The swivel is a robot's hand: it turns 250° about a level axis and carries the last gearbox with 210 kg below. Measure x along that axis from the wrist's centre.

- Middle: the fixed wrist head, radius 88 mm, fills x −52 to 37.
- Right: a gearbox 176 mm across enters from outside. A cap at x 111 then drives the swivel: pilot 178 mm, 18 M6 screws and six 6 mm pins on a 193 mm circle, 3,300 N m at peak.
- Left: bearing 95 x 10 from x −80 outward, a 90 x 8 seal inboard of it, a cover's joint at x −106. Three gears, 62 mm across, start at x −98, at 0, 56 (15 mm back) and 112 mm down. The lowest one's shaft has two 40 mm bearings between x −35 and −90.
- Bottom: gearbox face 160 mm down, spigot 120 x 8, 16 M6 on 162 mm.
- Zeroing: two M10 x 1 cartridges, each seated 46 mm from a notch that its 4 mm feeler finds. One notch is on the 75 mm trunnion inside the left bearing, at x −64; the other is on the back of the tool flange under the lower gearbox, 75 mm from that gearbox's axis.

Keep it light. Oil inside. 1,000 a year.

Two cheeks and a yoke under the wrist head make a shape with bores from three sides. Sand casting gives it at 1,000 a year, with cores in the bores and between the cheeks; A356 keeps it light.

The right cheek is a ring, 208 mm outside and 178 inside, so the gearbox can enter after the swivel is hung. Its 15 mm wall holds screws and pins at mid-width. If friction failed, each pin would carry 3,300 / 0.0965 / 6 = 5.7 kN, or 95 MPa on its 10 mm deep hole.

The left cheek narrows from radius 92 to 60 mm and has a 10 mm deep pocket that follows the three gears with 2 mm to spare. The wall behind it seats the bearings. The yoke passes under the head with about 4 mm of air at the closest place and ends in the flat gearbox face. A drilled 7 mm way leads oil from the gears to the lower gearbox. Left, right and bottom faces are milled.

CAD program (CadQuery, mm):

```python
"""Swivel. A5 is the level axis that it turns about, along x; A6 is the lower gearbox's axis, along z."""

import math
import cadquery as cq

HOUSED = 0.02
LEAD = 0.5  # lead-in chamfers
PITCH = 1  # of M6, and of the fine M10 for plugs and gauges

GAUGE_OFF = 46
GEAR_R, GEAR_TIP = 29, 62  # the side gears: pitch radius, diameter over the tips

CHEEK_L = (-106, -62)
CHEEK_R = (49, 111)
CHEEK_RING = (104, 89)
A6_FACE, LOW_SHAFT = 160, 112
A6_FLANGE, A6_SPIGOT, A6_OUTPUT = 180, 120, 37  # the reducer: diameters, and how far its output's face is from the case's
CROSS_SEATS = (35, 90)
CHEEK_BEARING = 80
CROSS_GROOVE, CHEEK_GROOVE = (42.5, CROSS_SEATS[1], 1.85), (98.5, CHEEK_BEARING + 10, 3.15)  # for circlips DIN 472
CROSS_WAY = 34
CHEEK_SEAL = (75, 90, 8)
IDLER = (math.sqrt((2 * GEAR_R) ** 2 - (LOW_SHAFT / 2) ** 2), -LOW_SHAFT / 2)  # y, z
A5_GAUGE_ANGLE, A5_GAUGE_LEAN, A5_GAUGE_X = 134, 22, -64  # the feeler leans in past the cheek's seal
CHEEK_OUTLINE = (92, 60, 98)  # the left cheek and its cover: radius at A5, radius below, distance
YOKE_ROWS = [(-80, -34, 34, -244, -52, 2), (-66, -54, 54, -238, -64, 2), (-48, -70, 70, -232, -77, 2), (-12, -80, 80, -228, -80, 2), (14, -80, 80, -220, -92, 2), (44, -72, 72, -216, -95, 2), (72, -44, 44, -214, -96, 2)]  # x, front, back, bottom, top
GEAR_POCKET = GEAR_TIP / 2 + 2
POCKET_X = -96
COVER_SPOTS = [(s * y, z) for y, z in ((38, 66), (74, 0), (53, -78), (37, -131)) for s in (1, -1)]
A6_GAUGE_R, A6_GAUGE_ANGLE, A6_GAUGE_Z = 75, 112.5, GAUGE_OFF - A6_FACE - A6_OUTPUT


def polar(r, angle):
    return r * math.cos(math.radians(angle)), r * math.sin(math.radians(angle))


def left(x, z=0):
    """The workplane at x that looks along -x; its own x is y, its own y is -z."""
    return cq.Workplane(cq.Plane((x, 0, z), (0, 1, 0), (-1, 0, 0)))


def right(x):
    return cq.Workplane("YZ", origin=(x, 0, 0))


def section(x, front, back, bottom, top, n, draft=0.026):
    """The outline across X at x: bottom to top at y = 0, where the mould parts, front to back deep. n: 2 an ellipse, 6 nearly square."""
    z, half, edges = (bottom + top) / 2, (top - bottom) / 2, []
    for deep in (back, front):
        lean = min(draft * abs(deep), 0.6 * half)
        fine = []
        for k in range(401):
            t = k * math.pi / 400
            rise = math.sin(t) ** (2 / n) if 0 < k < 400 else 0
            across = math.copysign(abs(math.cos(t)) ** (2 / n), math.cos(t))
            fine.append(cq.Vector(x, deep * rise, z - (half - lean * rise) * across))
        run = [0]
        for a, b in zip(fine, fine[1:]):
            run.append(run[-1] + (b - a).Length)
        points = [fine[0]]
        for k in range(1, 12):
            s = run[-1] * k / 12
            i = sum(r <= s for r in run) - 1
            points.append(fine[i] + (fine[i + 1] - fine[i]) * ((s - run[i]) / (run[i + 1] - run[i])))
        points.append(fine[-1])
        ways = [cq.Vector(0, way * deep, lean).normalized() * (run[-1] / 12) for way in (1, -1)]
        edges.append(cq.Edge.makeSpline(points, tangents=ways, parameters=list(range(13)), scale=False))
    return cq.Wire.assembleEdges(edges)


def even(rows, count=24):
    """Rows at even steps, on curves that pass through the given ones and never overshoot them."""
    steps = [math.hypot(b[0] - a[0], max(abs(v - u) for u, v in zip(a[1:5], b[1:5]))) for a, b in zip(rows, rows[1:])]
    rates = [[(v - u) / h for u, v in zip(a, b)] for a, b, h in zip(rows, rows[1:], steps)]
    slopes = [rates[0], *([2 * p * q / (p + q) if p * q > 0 else 0 for p, q in zip(a, b)] for a, b in zip(rates, rates[1:])), rates[-1]]
    out = []
    for i in range(count):
        s, k = i * sum(steps) / (count - 1), 0
        while k < len(steps) - 1 and s > steps[k]:
            s, k = s - steps[k], k + 1
        t, h = s / steps[k], steps[k]
        out.append([(1 + 2 * t) * (1 - t) ** 2 * a + t * (1 - t) ** 2 * h * p + t * t * (3 - 2 * t) * b + t * t * (t - 1) * h * q for a, b, p, q in zip(rows[k], rows[k + 1], slopes[k], slopes[k + 1])])
    return out


def hull(at, a, b):
    """The outline round two circles (radius, u, v), drawn on a workplane."""
    way = math.degrees(math.atan2(b[2] - a[2], b[1] - a[1]))
    off = math.degrees(math.acos((a[0] - b[0]) / math.dist(a[1:], b[1:])))

    def on(c, angle):
        u, v = polar(c[0], way + angle)
        return c[1] + u, c[2] + v

    return (
        at.moveTo(*on(a, off))
        .threePointArc(on(a, 180), on(a, -off))
        .lineTo(*on(b, -off))
        .threePointArc(on(b, 0), on(b, off))
        .close()
    )


def cheek(sections, top=CHEEK_OUTLINE[0], low=CHEEK_OUTLINE[1]):
    """A cheek through sections (x, shrink)."""
    wires = [hull(right(x), (top - shrink, 0, 0), (low - shrink, 0, -CHEEK_OUTLINE[2])).val() for x, shrink in sections]
    return cq.Solid.makeLoft(wires, True)


def bored(at, profile):
    """A profile of (radius, z) turned about the normal at each point of a workplane."""
    tool = cq.Workplane("XZ").polyline(profile).close().revolve(360, (0, 0, 0), (0, 1, 0)).val()
    return at.eachpoint(lambda loc: tool.moved(loc), True)


def seat(d, depth):
    """A bored seat or reamed hole with its lead-in, down from a face."""
    return [(0, 0), (d / 2 + LEAD, 0), (d / 2, -LEAD), (d / 2, -depth), (0, -depth)]


def tapped(m, depth):
    core, drilled = m - PITCH, depth + 3 * PITCH
    return [(0, 0), (m / 2, 0), (m / 2, -depth), (core / 2, -depth), (core / 2, -drilled), (0, -drilled)]


def port(sunk, d, depth):
    """Fine M10 thread below a seat sunk so far, with a drilled way on from it."""
    return [(0, sunk + 2), (10, sunk + 2), (10, 0), *tapped(10, 10)[1:-1], (d / 2, -10 - 3 * PITCH), (d / 2, -depth), (0, -depth)]


# outside
(outer, inner), (near, far), r = CHEEK_L, CHEEK_R, CHEEK_RING[0]
foot = (
    cq.Workplane("XZ")
    .polyline([(0, -A6_FACE - 10), (A6_FLANGE / 2, -A6_FACE - 10), (A6_FLANGE / 2, -A6_FACE + 19), (56, -LOW_SHAFT), (0, -LOW_SHAFT)])
    .close()
    .revolve(360, (0, 0, 0), (0, 1, 0))
    .edges(cq.selectors.RadiusNthSelector(-1))
    .edges(">Z")
    .fillet(10)
)
swivel = (
    cq.Workplane(obj=cheek([(outer, 0), (inner - 16, 0), (inner - 8, 2), (inner - 2.5, 7), (inner, 15)]))
    .union(cheek([(near, 7), (near + 2, 2.5), (near + 7, 0), (near + 32, 0), (near + 36, 6), (near + 38, 52)], r + 0.5, 58))
    .union(right(near + 20).circle(r).extrude(far - near - 20))
    .union(cq.Solid.makeLoft([section(*row) for row in even(YOKE_ROWS, 14)]))
    .union(foot)
    .cut(cq.Workplane("XY", origin=(0, 0, -A6_FACE)).rect(400, 400).extrude(-140))
)

# room
swivel = (
    swivel.cut(cq.Workplane("XY", origin=(0, 0, -A6_FACE - 40)).circle(A6_SPIGOT / 2 - 3).extrude(54))
    .cut(cq.Workplane("XY", origin=(0, 0, -A6_FACE)).circle(28).extrude(A6_FACE - LOW_SHAFT - 6))
    .cut(hull(right(-CROSS_SEATS[0] + 2), (27, 0, -LOW_SHAFT - 40), (26, 0, -LOW_SHAFT)).extrude(CROSS_SEATS[0] - 13))
)

# gear pocket, bearing seats and circlip grooves
pocket = (
    hull(right(CHEEK_L[0]), (GEAR_POCKET, 0, 0), (GEAR_POCKET, *IDLER))
    .extrude(POCKET_X - CHEEK_L[0])
    .union(hull(right(CHEEK_L[0]), (GEAR_POCKET, *IDLER), (GEAR_POCKET, 0, -LOW_SHAFT)).extrude(POCKET_X - CHEEK_L[0]))
)
case_face = cq.Workplane(cq.Plane((0, 0, -A6_FACE), (1, 0, 0), (0, 0, -1)))
swivel = (
    swivel.cut(pocket)
    .cut(bored(left(CHEEK_L[0]), seat(95 - HOUSED, -CHEEK_L[0] - CHEEK_BEARING)))
    .cut(right(CHEEK_L[0]).circle(39).extrude(CHEEK_L[1] + 1 - CHEEK_L[0]))
    .cut(bored(left(-CHEEK_BEARING), seat(CHEEK_SEAL[1], CHEEK_SEAL[2] + 1)))
    .cut(left(-CHEEK_GROOVE[1]).circle(CHEEK_GROOVE[0] / 2).extrude(CHEEK_GROOVE[2]))
    .cut(bored(left(POCKET_X, -LOW_SHAFT), seat(40 - HOUSED, -POCKET_X - CROSS_SEATS[0])))
    .cut(left(POCKET_X, -LOW_SHAFT).circle(CROSS_WAY / 2).extrude(POCKET_X + 30))
    .cut(left(-CROSS_GROOVE[1], -LOW_SHAFT).circle(CROSS_GROOVE[0] / 2).extrude(CROSS_GROOVE[2]))
    .cut(bored(right(CHEEK_R[1]), seat(2 * CHEEK_RING[1], CHEEK_R[1] - CHEEK_R[0] + 1)))
    .cut(bored(case_face, seat(A6_SPIGOT, 9)))
)

# screws, idler and dowels
swivel = (
    swivel.cut(bored(left(CHEEK_L[0]).pushPoints([(y, -z) for y, z in COVER_SPOTS]), tapped(6, 13)))
    .cut(bored(left(POCKET_X).pushPoints([(IDLER[0], -IDLER[1])]), seat(12, 24)))
    .cut(bored(right(CHEEK_R[1]).polarArray(96.5, 0, 360, 18), tapped(6, 13)))
    # for spring pins, which back up the rim's friction against A5's torque
    .cut(bored(right(CHEEK_R[1]).polarArray(96.5, 10, 360, 6), seat(6, 10)))
    .cut(bored(case_face.polarArray(81, 11.25, 360, 16), tapped(6, 14)))
)

# gauges
lean = math.radians(A5_GAUGE_LEAN)
a5_gauge_way = cq.Vector(-math.sin(lean), *polar(math.cos(lean), A5_GAUGE_ANGLE))
a5_gauge = cq.Plane(
    cq.Vector(A5_GAUGE_X, *polar(CHEEK_SEAL[0] / 2, A5_GAUGE_ANGLE)) + a5_gauge_way * GAUGE_OFF,
    cq.Vector(1, 0, 0).cross(a5_gauge_way),
    a5_gauge_way,
)
a6_gauge = (*polar(A6_GAUGE_R, A6_GAUGE_ANGLE), A6_GAUGE_Z)
swivel = (
    swivel.cut(bored(cq.Workplane(a5_gauge), port(18, 5, GAUGE_OFF + 2)))
    .cut(cq.Workplane("XY", origin=a6_gauge).circle(10).extrude(50))
    .cut(cq.Workplane("XY", origin=a6_gauge).circle(5).extrude(-(A6_FACE + A6_GAUGE_Z + 3)))
)

# oil: from the side gears to the A6 reducer, drain and fill
drain = cq.Plane((-86, -58 + 10, -121), (1, 0, 0), (0, -1, 0))
fill = cq.Plane((0, 90 - 26, -130), (1, 0, 0), (0, 1, 0))
swivel = (
    swivel.cut(left(POCKET_X).pushPoints([(-26, 121)]).circle(7 / 2).extrude(76))
    if False
    else swivel.cut(left(POCKET_X).pushPoints([(-26, 121)]).circle(7 / 2).extrude(-76))
)
swivel = swivel.cut(bored(cq.Workplane(drain), port(10, 7, 22))).cut(bored(cq.Workplane(fill), port(26, 7, 40)))

result = swivel
```
